The screw feeder needs a cover over its rear end, top and step. People pour loose screws over it, so it gets scratched. 300 a year.

Datum: top of the feeder's base, middle of its length; mm. Two side walls have rebates 118 apart, floor to floor. The cover lies on ledges there at x −96, z 139 and x 24, with corner radii of 8 at the rear and 6 at the front. A lower cover begins at x 25.2, z 67.

- Base: M3 threads in its end, x −96, y ±45, z −3.5.
- Hopper: M3 inserts at x 24, y ±36, z 79.
- Vibrating rails, 7.2 wide, pass the step at y 0; their guard reaches z 85.
- Lid: a plug 30.4 x 91.4, corner radius 4, centred at x −3.5 over the hopper.
- Dial: a 7 mm threaded bush at x −74, y 0.
- An M3 screw at (−82, −36) must hold an earth lead.

Three faces in a row make one folded strip: 1 mm stainless steel 304 with two bends. Paint would chip into the screws; bare stainless can be scratched without harm. The inside radii are 8 and 6 mm, so the sheet lies on the ledges all the way round.

The strip is 117.6 mm wide, 0.2 mm short of each rebate. Its step wall comes down to z 67 and its rear wall to the base's end, where two screws hold it; two more go into the hopper.

The filling hole is 31 x 92 mm, 0.3 mm clear of the lid's plug all round. A slot 8.8 mm wide, open at the bottom and up to z 87, leaves the rails 0.8 mm each side to shake in, and lets the hood come off upward over them. The dial gets a 7.2 mm hole, and the earth screw a clinch nut, since 1 mm is too thin for a thread. It must be the hardened stainless kind made for stainless sheet: a common steel one is not hard enough to bite into 304, and would turn with the screw.

It is laser cut and folded under a gooseneck punch that clears the first leg. Polishing then breaks the edges where hands go.

The model, in FreeCAD:

```python
"""Presenter hood."""

import math
import FreeCAD as App
import Part
from FreeCAD import Vector

SIDES = (-1, 1)
THIN = 1
THICK = 2
SEAM = 0.2
SHELF_Z = 223
FEED_X, FEED_W, FEED_TOP, FEED_STEP = (-318, -122), 126, 372, (-194, 300)
FEED_CORNERS = (10, 8, 4, 4)
FEED_BASE_T = 8
FEED_SIDE_T = 6
FEED_REBATE = 2
FEED_Z, FEED_MID, FEED_INSIDE = SHELF_Z + FEED_BASE_T, sum(FEED_X) / 2, FEED_W - 2 * FEED_SIDE_T
COVER_SCREW_PITCH = 90
DIAL_SPOT = (-294, 0)
HOOD_ESD_SPOT = (-302, -36)
FILLER_X = -223.5
FILLER = (31, 92)
HOPPER_LUG = (36, 12)
TRACK_GAP = 3.2
TRACK_WINDOW = TRACK_GAP + 2 * THICK + 1.6
HOLDER_TOP = 316
CLEARANCE = {2.5: 2.9, 3: 3.4, 4: 4.5, 5: 5.5, 6: 6.6, 8: 9}
CLINCH = {3: (4.2, 6.3, 1.5), 4: (5.4, 7.9, 2)}  # hole, body, height

FEED_HALF, FEED_H = (FEED_X[1] - FEED_X[0]) / 2, FEED_TOP - FEED_Z
STEP_X, STEP_H = FEED_STEP[0] - FEED_MID, FEED_STEP[1] - FEED_Z

WIDTH = FEED_INSIDE + 2 * (FEED_REBATE - SEAM)
LEFT, RIGHT, TOP = 1 - FEED_HALF, STEP_X - 1, FEED_H - 1  # outer faces of the sheet


def skin(depth):
    """One face of the bent sheet, depth below its outer face: its end points and its edges."""
    x0, x1, top = LEFT + depth, RIGHT - depth, TOP - depth
    r0, r1 = [FEED_CORNERS[k] - 2 + THIN - depth for k in (0, 1)]
    bulge = 1 - math.sqrt(0.5)
    a, b, b_mid, c, d, d_mid, e, f = [Vector(x, -WIDTH / 2, z) for x, z in (
        (x1, STEP_H - 2),
        (x1, top - r1), (x1 - r1 * bulge, top - r1 * bulge), (x1 - r1, top),
        (x0 + r0, top), (x0 + r0 * bulge, top - r0 * bulge), (x0, top - r0),
        (x0, 0.5 - FEED_BASE_T),
    )]
    curves = [Part.LineSegment(a, b), Part.Arc(b, b_mid, c), Part.LineSegment(c, d),
              Part.Arc(d, d_mid, e), Part.LineSegment(e, f)]
    return a, f, [curve.toShape() for curve in curves]


def bore(d, x, y, z, way):
    """A hole through the sheet, from a point on its outer face."""
    return Part.makeCylinder(d / 2, THIN, Vector(x, y, z), way)


# Bent sheet
start, end, outside = skin(0)
inner_start, inner_end, inside = skin(THIN)
profile = Part.Wire(outside + [Part.makeLine(end, inner_end)] + inside[::-1] + [Part.makeLine(inner_start, start)])
hood = Part.Face(profile).extrude(Vector(0, WIDTH, 0))

# Filler opening
filler = Part.makeBox(FILLER[0], FILLER[1], THIN,
                      Vector(FILLER_X - FEED_MID - FILLER[0] / 2, -FILLER[1] / 2, TOP - THIN))
filler = filler.makeFillet(4, [e for e in filler.Edges if abs(e.Length - THIN) < 1e-6])

# Track window
window = Part.makeBox(2, TRACK_WINDOW, HOLDER_TOP + 2 - FEED_Z, Vector(STEP_X - 2, -TRACK_WINDOW / 2, 0))

down = Vector(0, 0, -1)
holes = [bore(7.2, DIAL_SPOT[0] - FEED_MID, DIAL_SPOT[1], TOP, down)]
for s in SIDES:
    holes.append(bore(CLEARANCE[3], LEFT, s * COVER_SCREW_PITCH / 2, -FEED_BASE_T / 2 + 0.5, Vector(1, 0, 0)))
    holes.append(bore(CLEARANCE[3], RIGHT, s * HOPPER_LUG[0], STEP_H + 10, Vector(-1, 0, 0)))
holes.append(bore(CLINCH[3][0], HOOD_ESD_SPOT[0] - FEED_MID, HOOD_ESD_SPOT[1], TOP, down))  # takes the bench's ESD lead

result = hood.cut([filler, window] + holes)
Part.show(result)
```
